The front wheels of a walker swivel. Each plastic fork needs an upright pin that turns in two ball bearings inside the frame.

Heights are from the top of the fork's crown:
- Lower bearing: 12 mm bore, 6 mm wide, from 12 to 18 mm. Its inner ring is 15.8 mm outside, and the pin must not touch the outer ring or seal.
- Upper bearing: 10 mm bore, 5 mm wide, from 90 to 95 mm. A standard 8 mm E-clip above it holds the pin in.
- Fork: reinforced nylon, with a boss for the pin that ends 24 mm below the top of the crown. The fork must not drop off when the walker is lifted.
- Wheel axle: 137 mm below the crown and 45 mm behind the pin.

Loads at the axle: 450 N upward with somebody seated; 230 N upward with 180 N rearward on a door sill. Wet use. 6,000 a year.

The sill is the worst case. At the lower bearing's middle, 180 N x 152 mm + 230 N x 45 mm = 37.7 N m. Just above that bearing the pin is 11.5 mm thick and sees about 230 N/mm². That would leave an aluminium pin no margin; 42CrMo4 takes it easily and also gives hard-wearing journals. It rusts in the wet, so the pin gets a thin coat of zinc; the journals' sizes below include it.

The pin is turned from 16 mm hexagon bar. The hexagon stays between crown and lower bearing. Above it a 15.4 mm shoulder carries the bearing's inner ring and clears the rest.

The journals are 11.99 and 9.99 mm, so the bearings slide on. Between them the pin is relieved to 11.5 mm, so that the lower bearing passes freely. The clip's groove lies directly above the upper bearing.

Below the crown, a 14 mm shank goes 22 mm deep. The fork is moulded round it, and nylon fills two grooves, 3 mm wide and 1 mm deep, so that it cannot pull out.

The part in FreeCAD (millimetres):

```python
"""Caster stem. The fork is moulded over its grooved shank."""

import math
import FreeCAD as App
import Part
from FreeCAD import Vector

front_leg_z = 262
front_leg_rise = 67
front_wheel_d = 194
fork_top = 137
socket_flange = 16
stem_hex = 16
stem_hex_high = 11.6
shank_d = 14
shank_long = 22
shank_grooves = (-9, -16)


def sin(angle):
    return math.sin(math.radians(angle))


def cos(angle):
    return math.cos(math.radians(angle))


socket_long = socket_flange + front_leg_rise
stem_shoulder = front_leg_z - socket_flange - front_wheel_d / 2 - fork_top


def hexagon(flats, z0, z1):
    """A hexagonal bar from z0 to z1 with a corner on +X."""
    r = flats / 2 / cos(30)
    points = [Vector(r * cos(60 * k), r * sin(60 * k), z0) for k in range(6)]
    return Part.Face(Part.makePolygon(points + points[:1])).extrude(Vector(0, 0, z1 - z0))


def spin(*profile):
    """Revolves corners (r, z) about Z."""
    points = [Vector(0, r, z) for r, z in profile]
    face = Part.Face(Part.makePolygon(points + points[:1]))
    return face.revolve(Vector(0, 0, 0), Vector(0, 0, 1), 360)


def stem_profile():
    """Shank, hexagon and journals; Z = 0 lies on the fork's crown."""
    r, top, lower, upper = shank_d / 2, stem_shoulder + socket_long, stem_shoulder + 8, stem_shoulder + socket_long - 5.5
    return ([(r - 0.8, -shank_long), (r, 0.8 - shank_long), (r, -1), (8, 0), (9.4, 1)],
            [(9.4, stem_hex_high - 1), (7.7, stem_hex_high), (7.7, stem_shoulder), (5.995, stem_shoulder), (5.995, lower), (5.75, lower + 1), (5.75, upper - 0.7), (4.995, upper),
             (4.995, top + 3), (4.5, top + 3.5)])


stem_clip_z = stem_shoulder + socket_long + 0.05

shank, journals = stem_profile()
part = spin((0, shank[0][1]), *shank, *journals, (0, journals[-1][1]))
part = part.common(hexagon(stem_hex, -30, 110))
for r, z, wide in ((4, stem_clip_z, 1.1), *[(shank_d / 2 - 1, z, 3) for z in shank_grooves]):
    part = part.cut(spin((r, z), (8, z), (8, z + wide), (r, z + wide)))

result = part
Part.show(result)
```
